The lower corners of a robot's rear shell need something firm to be screwed to, 67.2 mm above the steel deck, by an M4 screw that comes horizontally from behind. The shell's inner face at that point is the datum; the deck has two M4 threads 19 and 33 mm ahead of it, in line with the screw. When staff push a dead robot up a ramp by its shell, about 74 N pass through the two corners, so allow 40 N on each, along the screw. The shell must come off often without wearing the thread; 6,000 are needed a year.

An angle does it: the foot lies on the deck, and the leg rises with its face against the shell. I cut it by laser from 2.28 mm sheet and bend it once, so it needs no tool of its own.

The leg is 20 mm wide and 75.2 high. At the foot's first hole, the weakest section, 40 N act on a lever of about 66 mm, and the section modulus is 15.5 × 2.28² / 6 = 13.4 mm³: 197 MPa, under the 235 at which the steel yields. The foot is 42 mm long and has two 4.5 mm holes in line, so the bracket can't turn on the deck. In the leg, 2.28 mm would hold barely three turns of an M4 thread, too few for a cover that comes off often; the hole is therefore 5.4 mm, for a clinch nut. Tumbling takes off the sharp edges, and zinc keeps off rust.

The part in OpenSCAD (millimetres):

```openscad
/* Shell bracket. */

$fn = 96;

WALL = 3;
SLOT_Z = 294;
SLOT_PLAN = [[270, 18], [200, 18], [175, 58], [40, 138]];  // x, y of a slot in the rear shell, whose back wall is screwed to the bracket
HEAVY = 4.76;
DECK = 3.04;
SHEET = 2.28;
CASTOR_HEIGHT = 70;
POST_LENGTH = 149;
CASTOR_PLATE_TOP = CASTOR_HEIGHT + HEAVY;
DECK_Z = CASTOR_PLATE_TOP + POST_LENGTH;
DECK_TOP = DECK_Z + DECK;
BRACKET_SCREW_Y = [-4, -18];
CLEAR_4 = 4.5;  // ISO 273 medium
CLINCH_4 = 5.4;  // hole for a self-clinching nut, where the sheet would give under four turns and no lock nut follows

eps = 0.01;

// Points of an arc, from angle a to angle b.
function arc(centre, r, a, b, steps = $fn / 4) =
    [for (i = [0:steps]) let (t = a + (b - a) * i / steps) centre + r * [cos(t), sin(t)]];

// Round holes of one diameter.
module holes(diameter, places) {
    for (p = places)
        translate(p) circle(d = diameter);
}

// A bent strip, width wide along y, with an inner bend radius of one thickness.
module folded(foot, height, thickness, width) {
    bend = [-2 * thickness, 2 * thickness];
    rotate([90, 0, 0])
        linear_extrude(width, center = true)
            polygon(concat(
                [[-foot, 0]],
                arc(bend, 2 * thickness, -90, 0),
                [[0, height], [-thickness, height]],
                arc(bend, thickness, 0, -90),
                [[-foot, thickness]]
            ));
}

// An angle whose leg rises with its outer face at x = 0, and whose foot lies on z = 0 toward -x. Holes: [diameter, places] at [x, y] and [y, z].
module angle_bracket(foot, height, width, foot_holes, leg_holes) {
    difference() {
        folded(foot, height, SHEET, width);
        translate([0, 0, -eps])
            linear_extrude(SHEET + 2 * eps)
                holes(foot_holes[0], foot_holes[1]);
        translate([-SHEET - eps, 0, 0])
            rotate([90, 0, 90])
                linear_extrude(SHEET + 2 * eps)
                    holes(leg_holes[0], leg_holes[1]);
    }
}

SLOT_BACK = SLOT_PLAN[0][1] - WALL;

angle_bracket(
    42, SLOT_Z + 8 - DECK_TOP, 20,
    [CLEAR_4, [for (y = BRACKET_SCREW_Y) [y - SLOT_BACK, 0]]],
    [CLINCH_4, [[0, SLOT_Z - DECK_TOP]]]
);
```
